The camera of a toy drone sits in a small tilting case that is open in front. Please design the piece that closes the case, frames the lens and keeps the camera module from moving.

Measure from the tilt axis, in mm, with the lens looking forward:

- Case: ABS, 18.6 wide, from 6.7 below the axis to 5.9 above, corners of radius 2.2. Its flat rim is 5.3 ahead of the axis and its wall is 1.1 thick.
- Module: a plate 16.0 wide, from 5.4 below the axis to 4.6 above, whose front face is 4.3 ahead of the axis, backed by ribs in the case. On it stands a block 13.2 wide, from 4.4 below to 3.6 above, with 2 mm corners, reaching 6.0 ahead. The lens tip is at 6.5.

The user turns the camera by pushing on this face. Once closed, it is never opened. Yearly need: 200,000.

The case never has to open again, so the bezel is welded on by ultrasound, which saves screws where there is no room for them. Both pieces are ABS and join well. A ridge 0.3 mm high and 0.4 wide runs round on the middle of the case's rim and melts into the seam.

The face is 1.2 mm thick and ends level with the lens tip at 6.5 mm. It is set in 0.15 mm from the case's outline, so a small misfit leaves no overhanging edge.

Behind it a collar reaches 1 mm into the case with 0.06 mm of play. It centres the bezel, and its end meets the module's plate at 4.3 mm and traps it against the ribs.

The window is 13.6 x 8.4 mm in front and narrows inward by 3° for the mould. Pads in its corners come to within 0.12 mm of the module's rounded ones.

CAD program (CadQuery, mm):

```python
"""Camera bezel."""

import math
import cadquery as cq

DRAFT = 1.0
RIDGE_H, RIDGE_W = 0.3, 0.4  # energy director of an ultrasonic seam, as moulded; it melts flat
CAM_HALF = 9.3
CAM_LOW = -6.7
CAM_HIGH = 5.9
CAM_FACE = 6.5
CAM_CORNER = 2.2
BEZEL_T = 1.2
WINDOW_HALF = 6.8
WINDOW_LOW = -4.6
WINDOW_HIGH = 3.8
CAM_WALL = 1.1
CORNER_PAD = 0.7


def lean(height, draft=DRAFT):
    return abs(height) * math.tan(math.radians(draft))


def outline(half, low, high, radius, inset=0.0):
    """A rounded rectangle, moved inward by inset."""
    return (
        cq.Sketch()
        .push([(0, (low + high) / 2)])
        .rect(2 * (half - inset), high - low - 2 * inset)
        .reset()
        .vertices()
        .fillet(radius - inset)
    )


def slab(plan, z0, z1, draft=0.0, inset=0.0):
    """Extrudes an outline from z0 to z1; its walls lean in by the draft."""
    side = cq.Workplane("XZ").workplane(offset=z0)  # x, z; its own z runs toward -y
    start = outline(*plan, inset)
    if draft:
        end = outline(*plan, inset + lean(z1 - z0, draft))
        return side.placeSketch(start, end.moved(cq.Location(cq.Vector(0, 0, z1 - z0)))).loft(ruled=True)
    return side.placeSketch(start).extrude(z1 - z0)


def weld_ridge(plan, z, way, inset):
    """An energy director that runs round an outline, its middle at inset."""
    outer = slab(plan, z, z + way * RIDGE_H, 30, inset - RIDGE_W / 2)
    inner = slab(plan, z, z + way * RIDGE_H, -30, inset + RIDGE_W / 2)
    return outer.cut(inner)


CAMERA_PLAN = (CAM_HALF, CAM_LOW, CAM_HIGH, CAM_CORNER)
WINDOW = (WINDOW_HALF, WINDOW_LOW, WINDOW_HIGH, 1)
CAM_RIM = CAM_FACE - BEZEL_T
SENSOR_FACE = CAM_RIM - 1

# pads in the window's corners
pad = CORNER_PAD + 0.1
pad_x = WINDOW_HALF + 0.1 - pad / 2
pad_low = WINDOW_LOW - 0.1 + pad / 2
pad_high = WINDOW_HIGH + 0.1 - pad / 2
pads = (
    cq.Workplane("XZ")
    .workplane(offset=SENSOR_FACE)
    .pushPoints([(x, z) for x in (-pad_x, pad_x) for z in (pad_low, pad_high)])
    .rect(pad, pad)
    .extrude(CAM_FACE - SENSOR_FACE)
)

bezel = (
    slab(CAMERA_PLAN, CAM_RIM, CAM_FACE, 3, 0.15)
    .union(slab(CAMERA_PLAN, CAM_RIM, SENSOR_FACE, inset=CAM_WALL + 0.06))
    .cut(slab(WINDOW, CAM_FACE, SENSOR_FACE, 3))
    .union(pads)
    .union(weld_ridge(CAMERA_PLAN, CAM_RIM, -1, CAM_WALL / 2 + 0.05))
)

result = bezel
```
